When the camp table is packed, its two loose rods must stay on it. Two of these parts, under the rear slat, hold them side by side along the slat; that makes 100,000 a year.

Distances are from the slat's middle, along its centreline. The slat is a closed tube with a 0.7 mm wall and a flat underside, with 3.3 mm holes at 127 and 116 mm. The rods are 6 mm, with grooves 5 mm in diameter and 6.5 mm long that come at 127 mm.

A folded leg lies under the slat as well. Its sheet reaches 3 mm below the underside, and the rods have to pass over it and keep it shut. The sheet has a notch 20 mm wide, from 106.6 mm to its open end at 126.6, with 7 mm corners at the closed end; your part stands in it. Nothing may hang more than 15 mm below the slat. Rods go in and out by hand, under 25 N, in wet and cold.

Snapping rods in and out by hand calls for springy fingers, so the clip is moulded in PA6.

Its foot is 20 x 18 x 2 mm and leaves 1 mm at each side of the notch. The tube is closed, so a blind rivet from below holds it at 116 mm, and a 3.2 mm peg in the other hole stops it turning.

For each rod two fingers, 1.6 mm thick before the seat is cut, stand either side of a saddle. The seats are 4.8 mm round, 9 mm apart, which leaves 3 mm between the rods. Flared lips narrow to about 4.3 mm, so the 5 mm groove has to snap past them. The fingers are 6 mm long in the 6.5 mm groove and keep the rod from sliding.

The seats' centres lie 8 mm below the slat, so the rods clear the folded leg by 2 mm and block it from opening. The clip reaches 11 mm below the slat. A slide forms the seats.

The model, in CadQuery:

```python
"""Rod clip. The rods lie along x, and the foot with the rivet's hole points to -x.
The origin is on the slat's underside, at the hole 127 mm from the slat's middle; -x points to that middle, and z up."""

import cadquery as cq

DRAFT = 0.5
EDGE_BREAK = 0.3
CLIP_L, CLIP_W, CLIP_T, CLIP_H, CLIP_R, FINGER_L, FINGER_T, FINGER_PITCH = 20, 18, 2, 11, 1.5, 6, 1.6, 2.8
SEAT_PITCH, SEAT_D, SEAT_DROP, SEAT_MOUTH, SEAT_FLARE = 9, 4.8, 8, 5.4, 15
BLIND_D = 3.2
BLIND_HOLE = 3.3
BLIND_X = 11
PEG_H = 1.5


def clip_seats():
    """The section of the clip's two round seats, behind flared lips."""
    lip_z = -(CLIP_H + SEAT_DROP) / 2
    return (
        cq.Sketch()
        .push([(-SEAT_PITCH / 2, -SEAT_DROP), (SEAT_PITCH / 2, -SEAT_DROP)])
        .circle(SEAT_D / 2)
        .reset()
        .push([(-SEAT_PITCH / 2, lip_z), (SEAT_PITCH / 2, lip_z)])
        .trapezoid(SEAT_MOUTH, CLIP_H - SEAT_DROP, 90 - SEAT_FLARE)
        .reset()
        .clean()
    )


clip = (
    cq.Workplane("XY", origin=(-BLIND_X / 2, 0, 0))
    .placeSketch(cq.Sketch().rect(CLIP_L, CLIP_W).vertices().fillet(CLIP_R))
    .extrude(-CLIP_T, taper=DRAFT)
)

# for each rod two springy fingers, and a saddle between them
fingers = (
    cq.Workplane("XY", origin=(0, 0, -CLIP_T))
    .pushPoints([(0, side * SEAT_PITCH / 2 + i * FINGER_PITCH) for side in (-1, 1) for i in (-1, 0, 1)])
    .rect(FINGER_L, FINGER_T)
    .extrude(CLIP_T - CLIP_H, taper=DRAFT)
)
finger_roots = cq.selectors.BoxSelector(
    (-FINGER_L / 2 - 0.1, -CLIP_W / 2 + 0.1, -CLIP_T - 0.1),
    (FINGER_L / 2 + 0.1, CLIP_W / 2 - 0.1, -CLIP_T + 0.1),
)
clip = clip.union(fingers).edges(finger_roots).fillet(EDGE_BREAK)
clip = clip.cut(cq.Workplane("YZ").placeSketch(clip_seats()).extrude(FINGER_L, both=True))

# a peg against turning
clip = clip.union(cq.Workplane("XY").circle(BLIND_D / 2).extrude(PEG_H, taper=DRAFT))
clip = clip.cut(cq.Workplane("XY", origin=(-BLIND_X, 0, 0)).circle(BLIND_HOLE / 2).extrude(CLIP_H, both=True))

result = clip
```
